- Closes the dry motor box of a pool cleaner and forms the pump's inlet chamber on top.
- Origin: pump axis, box rim; x rearward, z up, mm.
- Box: mouth 121 x 229 inside, centred at x -11; flange 159 x 267 with a 3 mm cord seal. Screws at x -85.5 and 63.5 (y 0, ±54, ±108), and x -14 and 32 (y ±128.5).
- Pump motor below: 32 mm threaded nose, O-ring on its face, key pin hole at y -26.
- Valve motor: 8 mm shaft at (10, 56.9), seal 8 x 19 x 7, two M4 at ±17.5 in x.
- Socket: 20 mm at (-54, -62).
- Valve drum, 84 across, with a gear 93 across at its foot, rests at z 24.
- Duct: floor at z 45; screwed legs at x -30 and 48, y ±120, z 14.5.
- Water enters from a foam seal at x 68, opening 147 x 33 round z 27.
- No 12 mm finger may reach the impeller.
- 49 kPa outside. 30,000 yearly.

At 49 kPa the water presses on the area inside the cord with 0.031 m² x 49 kPa = 1.5 kN. That closes the seal, so the cover mainly needs stiffness. Glass-filled PP gives it without absorbing water.

The plate is 3.5 mm thick, with a rim and ribs 5 mm high. The inlet chamber's walls rise 41.5 mm to the duct and act as deep beams over most of the plate. They end 20 mm short of the box's front wall, where only the plate and its ribs carry the load. Under the duct the chamber's walls are open only to the rear, where flanges seat the foam seal. Deflection at depth is to be tested.

Twelve upright bars across the inlet leave gaps under 11 mm, too small for the finger while the bars stay straight. But with free ends, 3 to 4 N on each near their tops parts two of them to 12 mm. Thicker bars would leave sink marks in the face under them, where the cord seals. So the duct's designer is asked for a pair of ribs under its floor for each bar, 3 mm deep and 2.6 mm apart, which hold the bar's end on both sides with 0.4 mm of play. Then the gaps between the held ends stay under 11 mm, and about halfway up it takes some 50 N on each bar to part two to 12 mm. Without these ribs the guard doesn't surely keep the finger out, so the duct must have them before the cover is made. The bars end 0.2 mm under the duct's floor, and their tips are bevelled to find their way between the ribs as the duct is lowered. Three rests carry the drum.

A lip under the plate centres it in the box. A moulded pin stops the pump motor turning while its nut is tightened. All walls, bars and bosses rise along one direction, so the mould needs no slides.

The model, in CadQuery:

```python
"""Motor box cover. Here the pump axis lies at x 80 and the box rim at z 136."""

import math
import cadquery as cq

WALL = 2.5
DRAFT = 1.0
LOW_DRAFT = 0.6  # on tall walls, bars and screw bosses
PILOT = 3.1
CLEAR = 4.4
BOSS = 8.0
M4_CLEAR = 4.5
MODULE = 1.5
PINION_TEETH = 17
DRUM_TEETH = 60
BOX_X, BOX_SIZE, BOX_Z, BOX_TOP, BOX_WALL, BOX_R = 69.0, (126.0, 234.0), 48.0, 136.0, 3.5, 8.0
BOX_FLANGE = 15.5
BOX_SCREWS = [(x, y) for x in (-5.5, 143.5) for y in (-108, -54, 0, 54, 108)] + [(x, y) for x in (66, 112) for y in (-128.5, 128.5)]
PILOT_D = 14.0
GEARHEAD_CIRCLE = 35.0
SEAL_D, SEAL_WIDTH = 19.0, 7.0  # lip seal 8 x 19 x 7
PUMP_NOSE_D = 32.0
PUMP_KEY_R = 26.0
PUMP_KEY_D = 4.0
PUMP_X, DIVERTER_ANGLE = 80.0, 80.0
DIVERTER_REACH = MODULE * (DRUM_TEETH + PINION_TEETH) / 2
DIVERTER_X, DIVERTER_Y = PUMP_X + DIVERTER_REACH * math.cos(math.radians(DIVERTER_ANGLE)), DIVERTER_REACH * math.sin(math.radians(DIVERTER_ANGLE))
SOCKET = (26.0, -62.0)
SOCKET_D = 20.0
DECK = BOX_TOP + BOX_WALL
GRID_X = 134.0
GRID_BARS = 12
BAR = 2.2
BAR_PITCH = 11.8
DRUM_R = 42.0
DRUM_Z = 160.0
DRUM_RESTS = 3
DUCT_Z = 183.5
MOUTH_HALF, MOUTH_FLANGE = 77.5, 8.5  # of the pump's inlet
DUCT_LEG_X, DUCT_LEG_Y = (50.0, 128.0), 120.0
DUCT_LEGS = [(x, hand * DUCT_LEG_Y) for x in DUCT_LEG_X for hand in (-1, 1)]


def slope(degrees):
    return math.tan(math.radians(degrees))


def both_sides(half):
    """Corners of a plan that is symmetric about the centre plane, from those of one side."""
    return half + [(x, -y, r) for x, y, r in half[::-1]]


def oblong(x, y, length, width, r=0.0):
    return [(x + i * length / 2, y + j * width / 2, r) for i, j in ((-1, -1), (1, -1), (1, 1), (-1, 1))]


def outline(corners, at, inset=0.0):
    """A wire through the corners (x, y, radius) of a convex plan, at a height. inset moves all edges in."""
    points = [cq.Vector(x, y, at) for x, y, _ in corners]
    ways = [(q - p).normalized() for p, q in zip(points, points[1:] + points[:1])]
    bends = []
    for k, corner in enumerate(corners):
        before, after = ways[k - 1], ways[k]
        half = before.getAngle(after) / 2
        tip = points[k] + (after - before) * (inset / math.sin(2 * half))
        if corner[2]:
            r = max(corner[2] - inset, 0.3)
            middle = tip + (after - before).normalized() * (r * (1 / math.cos(half) - 1))
            bends.append([tip - before * (r * math.tan(half)), middle, tip + after * (r * math.tan(half))])
        else:
            bends.append([tip])
    edges = []
    for bend, following in zip(bends, bends[1:] + bends[:1]):
        if len(bend) > 1:
            edges.append(cq.Edge.makeThreePointArc(*bend))
        edges.append(cq.Edge.makeLine(bend[-1], following[0]))
    return cq.Wire.assembleEdges(edges)


def tapered(corners, start, end, draft=DRAFT, inset=0.0):
    """An extrusion that narrows from start to end by the draft."""
    sections = [outline(corners, start, inset), outline(corners, end, inset + abs(end - start) * slope(draft))]
    return cq.Workplane(obj=cq.Solid.makeLoft(sections, True))


def rounds(spots, d, start, end, draft=0.0):
    """Bosses or holes of diameter d at start, which narrow toward end by the draft."""
    high = abs(end - start)
    base, way = cq.Vector(0, 0, start), cq.Vector(0, 0, math.copysign(1, end - start))
    if draft:
        tool = cq.Solid.makeCone(d / 2, d / 2 - high * slope(draft), high, base, way)
    else:
        tool = cq.Solid.makeCylinder(d / 2, high, base, way)
    return cq.Workplane("XY").pushPoints(spots).eachpoint(lambda loc: tool.moved(loc), True)


BOX_PLAN = oblong(BOX_X, 0, *BOX_SIZE, BOX_R)
BOX_GROWTH = (BOX_TOP - BOX_Z) * slope(LOW_DRAFT)
PUMP_KEY = [(PUMP_X, -PUMP_KEY_R)]
DIVERTER_HOLES = [(DIVERTER_X - GEARHEAD_CIRCLE / 2, DIVERTER_Y), (DIVERTER_X + GEARHEAD_CIRCLE / 2, DIVERTER_Y)]
PUMP, DIVERTER = [(PUMP_X, 0)], [(DIVERTER_X, DIVERTER_Y)]
LEG_Z, DECK_RIM, DUCT_FLOOR = DECK + 11, DECK + 5, DUCT_Z - WALL
PLENUM = [(29, 16, 12), (70, MOUTH_HALF, 8)]  # its slanted walls leave room for a hand on the cable's plug

# a wall up to the pump duct, open only to the rear; its flanges seat the inlet seal
rear = BOX_X + BOX_SIZE[0] / 2 + BOX_FLANGE + 0.8
plenum = tapered(both_sides(PLENUM + [(rear, MOUTH_HALF, 0)]), DECK, DUCT_FLOOR, LOW_DRAFT)
for hand in (-1, 1):
    plenum = plenum.union(tapered(oblong(rear - 1.4, hand * (MOUTH_HALF + MOUTH_FLANGE / 2 - 1), 2.8, MOUTH_FLANGE + 2), DECK, DUCT_FLOOR, LOW_DRAFT))
plenum = plenum.cut(tapered(both_sides(PLENUM + [(rear + 10, MOUTH_HALF, 0)]), DECK, DUCT_FLOOR, -LOW_DRAFT, WALL + 0.3))

# its bevelled tip finds its way between two ribs under the duct
bar_plan = oblong(0, 0, 8, BAR + 0.4, 1)
bar = tapered(bar_plan, DECK, DUCT_FLOOR - 1.2, LOW_DRAFT).union(
    tapered(bar_plan, DUCT_FLOOR - 1.2, DUCT_FLOOR - 0.2, 20, (DUCT_FLOOR - 1.2 - DECK) * slope(LOW_DRAFT))
)
rest = tapered(oblong(DRUM_R + 0.5, 0, 7, 3.4, 1), DECK, DRUM_Z)

cover = tapered(BOX_PLAN, BOX_TOP, DECK_RIM, inset=-BOX_FLANGE - 1.1)
cover = cover.cut(tapered(BOX_PLAN, DECK_RIM, DECK, inset=0.8 - BOX_FLANGE))
for y in (-104, -30, 30, 104):  # ribs against the water's pressure
    cover = cover.union(tapered(oblong(BOX_X, y, BOX_SIZE[0] + 2 * BOX_FLANGE, 2.2), DECK, DECK_RIM))
for x in (BOX_X - 60, BOX_X + 66):
    cover = cover.union(tapered(oblong(x, 0, 2.2, BOX_SIZE[1] + 2 * BOX_FLANGE), DECK, DECK_RIM))
cover = cover.cut(rounds(BOX_SCREWS, BOSS, DECK, DECK_RIM, -DRAFT)).union(plenum)

# the grid surely keeps fingers from the impeller only once ribs under the duct hold its bars' ends
cover = cover.union(
    cq.Workplane("XY", origin=(GRID_X, 0, 0))
    .rarray(1, BAR_PITCH, 1, GRID_BARS)
    .eachpoint(lambda loc: bar.val().moved(loc), True)
)
# the diverter drum stands on these
cover = cover.union(
    cq.Workplane("XY", origin=(PUMP_X, 0, 0))
    .polarArray(0, 0, 360, DRUM_RESTS)
    .eachpoint(lambda loc: rest.val().moved(loc), True)
)

cover = (
    cover
    # a lip inside the rim centres the cover on the box
    .union(tapered(BOX_PLAN, BOX_TOP, BOX_TOP - 3, 3, BOX_WALL - BOX_GROWTH + 0.25))
    .cut(tapered(BOX_PLAN, BOX_TOP - 3, BOX_TOP, 3, BOX_WALL + 1.4))
    .union(rounds(DIVERTER, SEAL_D + 6, DECK, DECK + SEAL_WIDTH, DRAFT))
    .cut(rounds(DIVERTER, SEAL_D - 0.06, DECK, DECK + SEAL_WIDTH))
    .cut(rounds(DIVERTER, SEAL_D + 1, DECK + SEAL_WIDTH, DECK + SEAL_WIDTH - 0.6, 45))
    .cut(rounds(DIVERTER, PILOT_D + 0.2, BOX_TOP, DECK))
    .cut(rounds(DIVERTER_HOLES, M4_CLEAR, BOX_TOP, DECK))
    .cut(rounds(PUMP, PUMP_NOSE_D + 0.2, BOX_TOP, DECK))
    .cut(rounds(PUMP, PUMP_NOSE_D + 1.2, BOX_TOP, BOX_TOP + 0.6, 45))
    .union(rounds(PUMP_KEY, PUMP_KEY_D, BOX_TOP, BOX_TOP - 4, 3))  # keeps the pump motor from turning
    .cut(rounds([SOCKET], SOCKET_D + 0.3, BOX_TOP, DECK))
    .cut(rounds(BOX_SCREWS, CLEAR, BOX_TOP, DECK))
    .union(rounds(DUCT_LEGS, BOSS, LEG_Z, DECK, -LOW_DRAFT))
    .cut(rounds(DUCT_LEGS, PILOT + 0.1, LEG_Z, DECK, 0.52))
)

result = cover
```
